- Job: receive the 4 mm pin of a standard PV plug and pass 16 A into a panel lead, for years outdoors at -40 to 65 °C, with no one to retighten anything.
- Datum: the contact's seat in the plastic plug body; positive runs toward the pin.
- The body's hole is 5.965 mm from 0 to 3.2, then narrows evenly to 5.6 mm at 24.2. A lip with a 4.3 mm hole closes it there.
- The pin comes in through that lip. Its tip, tapered over the last 1.3 mm, stops at 13.5.
- Behind the seat the body is 9.2 mm wide. A collar with a 6.3 mm bore backs the contact at -1.2.
- The lead has 4 mm² of fine strands and is joined on first. If its clamp slips, that joint sees the 100 N cord pull.
- Four per inverter make 800,000 a year.

This contact has to keep pressing on the pin for years, so it needs a spring metal. Phosphor bronze holds its tension better than brass, and it can be cold-headed. Heading leaves a straight 3.8 mm bore, since a punch can't be drawn back out of a wider one. The relief is then cut with a small boring tool, the fingers are slit and the whole is tinned.

- **Fingers:** two crossed 0.6 mm slits, 10.7 mm deep, make four. Their mouth is 3.8 mm, so a 4 mm pin lifts each by 0.1 mm. At the root that gives about 3 x 110,000 x 0.5 x 0.1 / 9.3² = 190 MPa, well inside hard bronze's elastic range.
- **Outside:** 5.2 mm, spread to 5.4 mm by the pin. The body's 5.6 mm hole leaves 0.1 mm a side, so the fingers stay free.
- **Relief:** behind the narrow mouth the bore is 4.2 mm. The pin therefore touches at the springy ends, not near the stiff roots.
- **Depth:** 11.3 mm, 0.8 mm more than the pin uses.
- **Current:** the slit section has 6.2 mm², or 16 / 6.2 = 2.6 A/mm².
- **Flange:** 8.4 mm across, it stops the contact at its seat and gives the collar a face to push.

CAD program (OpenSCAD, mm):

```openscad
// Socket contact.

$fn = 96;

PIN_D = 4;
CONTACT_FLANGE = 1.2;
SHANK_LENGTH = 3.2;
CRIMP_LENGTH = 5.3;
CONTACT_EDGE = 0.2;
SLIT = 0.6;
SOCKET_LAND = 1.4;
SOCKET_RAMP = 0.8;
FIT = 0.2;

// Socket
d = 5.2;
length = 24;
shank = 6;
flange = 8.4;
crimp = 4.2;
crimp_bore = 2.8;
mouth = 3.8;
relief = 10.5;
depth = 11.3;


// A body of revolution about z, from corners [diameter, z].
module turned(profile) {
    rotate_extrude()
        polygon([for (corner = profile) [corner[0] / 2, corner[1]]]);
}


// [diameter, z] corners. The flange seats at z = 0, with the crimp barrel behind it and the shank before it.
// The shank is drawn plain; its knurl stands 0.1 prouder and is not drawn.
function contact_profile() =
    let (
        back = -CONTACT_FLANGE - CRIMP_LENGTH,
        edge = CONTACT_EDGE,
        land = length - SOCKET_LAND,
        end = length - relief,
        floor_z = length - depth
    )
    [
        // rear
        [0, -CONTACT_FLANGE],
        [crimp_bore, -CONTACT_FLANGE - edge],
        [crimp_bore, back],
        [crimp, back],
        [crimp, -CONTACT_FLANGE],
        // flange
        [flange - 2 * edge, -CONTACT_FLANGE],
        [flange, edge - CONTACT_FLANGE],
        [flange, -edge],
        [flange - 2 * edge, 0],
        // shank
        [shank, 0],
        [shank, SHANK_LENGTH - (shank - d) / 2],
        [d, SHANK_LENGTH],
        // tip
        [d, length],
        [mouth + 2 * edge, length],
        [mouth, length - 2 * edge],
        // relief
        [mouth, land],
        [PIN_D + FIT, land - SOCKET_RAMP],
        [PIN_D + FIT, end + 2 * edge],
        [mouth, end],
        // floor
        [mouth, floor_z + edge],
        [0, floor_z]
    ];


difference() {
    turned(contact_profile());
    for (angle = [0, 90])
        rotate([0, 0, angle])
            translate([-flange / 2, -SLIT / 2, length - depth + SLIT])
                cube([flange, SLIT, depth]);
}
```
